Carry 10 A from a pushed-in wire to a circuit board, and take the clamp spring's force.

- Datum: wire axis at the terminal's front face; y from the spring toward the contact face, z inward, x across.
- Wire: 2.5–6 mm², leaves its plastic funnel at z = 14.5 and is pressed toward +y at y = 2.3. The funnel's mouth is 5.8 wide. Beside it, also in front of z = 14.5, a shaft for the releasing screwdriver takes y = −8.7 to −4.7, 4.6 wide; its plastic floor reaches y = −9.4.
- Hairpin spring: 5 wide. Its fixed leg pushes toward −y at y = −21.7; its bow is centred at z = 8.6. Force with a wire clamped: 21 N at most. The wire must also stand a pull of 80 N, in which the spring's edge bites it at 45 to 50° and wedges it against the contact face.
- Plastic chamber: x −2.75 to 3.55, y −22.5 to 3.1, closed at z = 28.5 except for pin slots.
- Board: front at z = 31.3, 1.6 thick, with 2 mm solder holes at x = 3.15, y = 0, −4 and −8.
- Indoor air; the contact must stay low in resistance for ten years.
- 150,000 a year.

Wire and spring push apart with 21 N, so I join their two seats in one piece: a channel whose flanges face each other. The plastic around it then carries none of that force.

It is blanked from 0.8 mm ETP copper of temper R290, folded twice with 0.7 inner radius, and tinned for soldering and a stable contact.

- **Wire flange:** 14 mm long, from the funnel's end to the chamber's end. With the wire 2.75 from the web, bending is 21 × 2.75 / (14 × 0.8² / 6) = 39 MPa if the whole length shares it. The 80 N pull is harder: it wedges the wire with up to 80 × tan 50° = 95 N on top of the spring's 21 N, and these 116 N make 214 MPa. Soft copper yields at about 60 MPa and would open, hence temper R290, which yields at 250 MPa or more and still takes the folds.
- **Spring flange:** it starts further forward, at z = 8.6, to support the leg right from the bow.
- **Web:** its front edge stays behind the funnel's end down to y = −9.4, then slopes forward to the spring flange. This leaves the funnel its full width, and room for the plastic round the release shaft.
- **Pins:** three, each 1.6 × 0.8, in the plane of the web so that they need no bend. Current density is 10 / 3.84 = 2.6 A/mm². They stand 1.4 out of the board for soldering.

The part in build123d (millimetres):

```python
"""Output bar."""

from collections import namedtuple
from build123d import *

WIDTH = 60
SIDE = WIDTH / 2
PANEL_T = 2
PLAY = 0.1
Clamp = namedtuple("Clamp", "room span funnel throat bore bar_t bar_r pins pin_w spring_t bow swing")
LARGE = Clamp(6.3, 24, 14.5, 2.3, 4.2, 0.8, 0.7, (0, -4, -8), 1.6, 0.65, 4, 22.5)  # 2.5 to 6 mm2 stripped 15, collared ferrules to 4 mm2
MEDIUM = Clamp(4.2, 18, 11.2, 1.2, 3, 0.6, 0.5, (-1, -10), 1.2, 0.55, 3.2, 19.5)  # 0.75 to 2.5 mm2 stripped 10, collared ferrules to 1.5 mm2
SMALL = MEDIUM._replace(span=13.5, funnel=8.4, throat=0.9, bore=2.4, pins=(-1,), pin_w=1, spring_t=0.4, bow=2.4)  # to 1.5 mm2 stripped 8
Block = namedtuple("Block", "poles pitch width above below proud depth mouth release release_y clamp")
OUTPUT = Block(5, 7.5, 39.4, 5.8, 12.9, 1.5, 30, (5.8, 7.2), (4.6, 4), 6.7, LARGE)
ALARM = Block(2, 5.2, 12, 4.3, 9.6, 0.5, 16, (3.7, 3.7), (3.4, 2.3), 4, SMALL)
ALARM_AT = Plane((18.8, -ALARM.proud, 85.2), (0, 0, 1), (0, 1, 0)).location
CELL_T = 1
BACK_T = 1.3
PLUG_H = 1.5
SILL_T = 0.7
BOARD_T = 1.6
STANDOFF_L = 5
LEAD_OUT = 1.4
THROUGH = BOARD_T + LEAD_OUT
MAIN_X = SIDE - STANDOFF_L - BOARD_T
CUT = Mode.SUBTRACT


def outline(corners):
    """A face from corners (u, v), or (u, v, radius) where they are rounded."""
    with BuildSketch() as sketch:
        Polygon(*[c[:2] for c in corners], align=None)
        for u, v, r in (c for c in corners if len(c) == 3):
            fillet(sketch.vertices().sort_by_distance((u, v))[0], r)
    return sketch.sketch


def shoulder(block):
    """Where (z) a block widens behind the panel, on which it bears when a wire is pulled."""
    return block.proud + PANEL_T + PLAY


def sill(block):
    return -block.release_y - block.release[1] / 2 - SILL_T


def cage(c):
    """A current bar's outer faces: the free edges of its flanges and its web (x), under the spring and over the wire (y)."""
    web = (c.room + c.bar_t) / 2
    return web - c.room + PLAY, web, c.throat - c.span - c.bar_t, c.throat + c.bar_t


def bow(block):
    """Centre (y, z) of a clamp spring's bow."""
    c = block.clamp
    return c.throat - c.span + c.bow, shoulder(block) + CELL_T + c.bow


def web_front(block):
    """Corners (y, z) of a bar's front edge, which runs from the funnel's end to the spring's bow."""
    c = block.clamp
    return [(sill(block), c.funnel), (c.throat - c.span + 2 * c.bar_r, bow(block)[1])]


def pin_edge(block):
    """Corners (y, z) of a bar's solder pins; the alarm's pin turns toward the main board."""
    c, end = block.clamp, block.depth
    root, half, tip = end - PLUG_H, c.pin_w / 2, end + BACK_T + THROUGH
    if block is ALARM:
        y, tip = c.pins[0], MAIN_X + THROUGH - ALARM_AT.position.X
        return [(y + half, root), (y + half, end - c.pin_w), (tip, end - c.pin_w), (tip, end), (y - half, end), (y - half, root)]
    return [at for y in c.pins for at in ((y + half, root), (y + half, tip), (y - half, tip), (y - half, root))]


block = OUTPUT

c, start, pins = block.clamp, bow(block)[1], pin_edge(block)
(edge, web, low, top), t, r = cage(c), c.bar_t, c.bar_r
with BuildPart() as bar:
    with BuildSketch(Plane.XY.offset(start)):
        add(outline([(edge, top), (web, top, r + t), (web, low, r + t), (edge, low), (edge, low + t), (web - t, low + t, r), (web - t, top - t, r), (edge, top - t)]))
    extrude(amount=block.depth - PLUG_H - start)
    with BuildSketch(Plane.YZ):
        add(outline([(top, start), (top, c.funnel), *web_front(block)]))
    extrude(amount=c.room, both=True, mode=CUT)
    with BuildSketch(Plane.YZ.offset(web - t)):
        add(outline([(pins[0][0], c.funnel), *pins, (pins[-1][0], c.funnel)]))
    extrude(amount=t)

result = bar.part
```
